The foot of a climbing prosthesis rocks through 32° on a fixed steel journal. Two equal bearings, one pressed in from each side, carry it.

- **Journal:** 14.97 mm, hardened and ground.
- **Foot link:** aluminium, 11 mm thick, with a 17 mm H7 bore. Each face has a counterbore 21.5 mm wide and 1 mm deep.
- **Rubber wiper ring:** 17 mm inside, 1.6 mm thick, lies against each side and needs a smooth face.
- **Thrust washers:** start at 22 mm diameter and run on the link's own face, so nothing may stand proud of it.
- **Load:** 3.6 kN on the pair, slow and swinging.
- Greased at assembly and overhaul only; some grit must be expected.
- 200 a year.

Slow rocking under load with little grease suits phosphor bronze, which also tolerates some grit. The shape is plain, so it is turned from bar, with seat and bore in one chucking to keep them true to each other.

Each bushing is 5 mm long. The pair leaves a 1 mm gap in the middle of the link, which stores grease. With 4.7 mm of bore working in each, 3.6 kN gives 3,600/(2 × 4.7 × 15) ≈ 26 MPa.

The outside is 17.04 mm for a press fit. The bore is turned to 15.05 mm and closes by about 0.03 mm when pressed in, which leaves some 0.05 mm of play on the journal.

A flange 21 mm wide and 1 mm thick sets the depth, ends flush with the link, and gives the wiper its running face. Chamfers of 0.3 mm lead it into the bore and on to the journal.

CAD program (build123d, mm):

```python
"""Bushing."""

from build123d import *

BUSH_D, BUSH_L, BUSH_GRIP, BUSH_BORE = 17, 5, 0.04, 15.05  # the bore closes by 0.03 as it is pressed in; the gap between the two holds grease
FLANGE_D = 21
FLANGE_T = 1
LEAD_IN = 0.3


def turned(*outline):
    """A round piece from its half section, given as radius and height."""
    with BuildPart() as piece:
        with BuildSketch(Plane.XZ):
            Polygon(*outline, align=None)
        revolve()
    return piece.part


bore, seat, flange = BUSH_BORE / 2, (BUSH_D + BUSH_GRIP) / 2, FLANGE_D / 2

result = turned((bore + LEAD_IN, 0), (flange, 0), (flange, -FLANGE_T), (seat, -FLANGE_T), (seat, LEAD_IN - BUSH_L),
              (seat - LEAD_IN, -BUSH_L), (bore, -BUSH_L), (bore, -LEAD_IN))
```
